While a telephone generator is idle, incoming current reaches the local bell through two touching spring leaves. This is the outer one, on the bell's side.

Datum: the right-hand clamping screw; the second screw is 32.4 mm to the left, at the same height.
- It is clamped between insulators 44.4 × 12 mm and 2 mm thick, over 5 mm tubes at both screws.
- The line leaf lies 2 mm inward, face to face, and leans 0.6° inward at rest. Its contact is 36 mm below the datum.
- Both leaves carry silver rivets with 1.5 mm shanks and heads 0.9 mm high.
- Contact force at least 0.3 N, with the leaf following the other a little as it leaves.
- A lead is soldered on above the clamp, well clear of the line leaf's lead, which is directly above the left screw.
- 1,000 a year, without press tools.

The leaf has to spring, conduct and take solder, so it is phosphor bronze sheet, 0.5 mm thick. It is laser-cut, brushed and bent.

The clamped part matches the insulators, with 5.2 mm holes for the tubes. A finger 6 mm wide hangs from it and bends 8 mm below the datum. The rivet's 1.5 mm hole is 28 mm further on, with 3 mm of leaf beyond its centre.

The two rivet heads take up 1.8 of the 2 mm between the leaves. Closing the last 0.2 mm needs 0.4° more lean than the line leaf has, so this finger sits at 1.0°.

Its stiffness is about 0.8 N/mm (3EI/L³ with L = 30 mm), so half a millimetre of deflection gives 0.4 N. A leaf bent only to 1.0° would touch without pressing. This one is therefore made with 2° more, at 3.0°, and the program draws it so, as it is before fitting. The extra bend is 1 mm at the contact, as the line leaf gives way a little. The force is then set by trimming the bend, and is to be tested. The solder tab, with a 1.6 mm hole, rises midway between the screws, 16.2 mm from the other lead.

The part in CadQuery (millimetres):

```python
"""Bell leaf, as it is made; in the switch it sits with about 2 degrees less bend."""

from math import asin, degrees, radians, tan
import cadquery as cq

CORNER_R = 2
MODULE = 0.6
GEAR_TEETH = 90
PINION_TEETH = 18
CENTRES = MODULE * (GEAR_TEETH + PINION_TEETH) / 2
STACK_W = 12
TUBE_HOLE = 5.2
INSULATOR_T = 2
LEAF_T, LEAF_W, KNEE, KNEE_R, LEAF_TIP = 0.5, 6, 8, 4, 3
CONTACT_REACH, CONTACT_D, CONTACT_H, TAB_W, TAB_RISE, TAB_HOLE = 28, 1.5, 0.9, 5, 10, 1.6
BELL_TAB = -CENTRES / 2
LINE_LEAN = 0.6
BELL_LEAN = degrees(asin((INSULATOR_T - 2 * CONTACT_H) / CONTACT_REACH)) + LINE_LEAN
BELL_SET = 2  # degrees bent further than it sits, for 0.4 N
BELL_BEND = BELL_LEAN + BELL_SET


def on_finger(angle, reach):
    """A place in the middle of a finger that is bent inward, toward -z."""
    return cq.Location((0, -KNEE, LEAF_T / 2), (1, 0, 0), angle) * cq.Location((0, -reach, 0))


stack_bar = (
    cq.Workplane("XY")
    .center(-CENTRES / 2, 0)
    .box(CENTRES + STACK_W, STACK_W, LEAF_T, centered=(True, True, False))
    .edges("|Z")
    .fillet(CORNER_R)
    .faces(">Z")
    .workplane(origin=(0, 0, 0))
    .pushPoints([(0, 0), (-CENTRES, 0)])
    .hole(TUBE_HOLE)
)

# finger, bent at the knee
bend = (KNEE_R + LEAF_T / 2) * tan(radians(BELL_BEND / 2))
bend_end = on_finger(BELL_BEND, bend).toTuple()[0]
end = on_finger(BELL_BEND, CONTACT_REACH + LEAF_TIP).toTuple()[0]
path = (
    cq.Workplane("YZ")
    .moveTo(-STACK_W / 2, LEAF_T / 2)
    .lineTo(-KNEE + bend, LEAF_T / 2)
    .tangentArcPoint(bend_end[1:], relative=False)
    .lineTo(*end[1:])
)
finger = (
    cq.Workplane("XZ", origin=(0, -STACK_W / 2, LEAF_T / 2))
    .rect(LEAF_W, LEAF_T)
    .sweep(path)
)
contact_hole = (
    cq.Workplane(cq.Plane(on_finger(BELL_BEND, CONTACT_REACH)))
    .circle(CONTACT_D / 2)
    .extrude(LEAF_T, both=True)
)

tab = (
    cq.Workplane("XY")
    .moveTo(BELL_TAB - TAB_W / 2, STACK_W / 2)
    .lineTo(BELL_TAB + TAB_W / 2, STACK_W / 2)
    .lineTo(BELL_TAB + TAB_W / 2, TAB_RISE)
    .threePointArc((BELL_TAB, TAB_RISE + TAB_W / 2), (BELL_TAB - TAB_W / 2, TAB_RISE))
    .close()
    .moveTo(BELL_TAB, TAB_RISE)
    .circle(TAB_HOLE / 2)
    .extrude(LEAF_T)
)

result = stack_bar.union(finger).cut(contact_hole).union(tab)
```
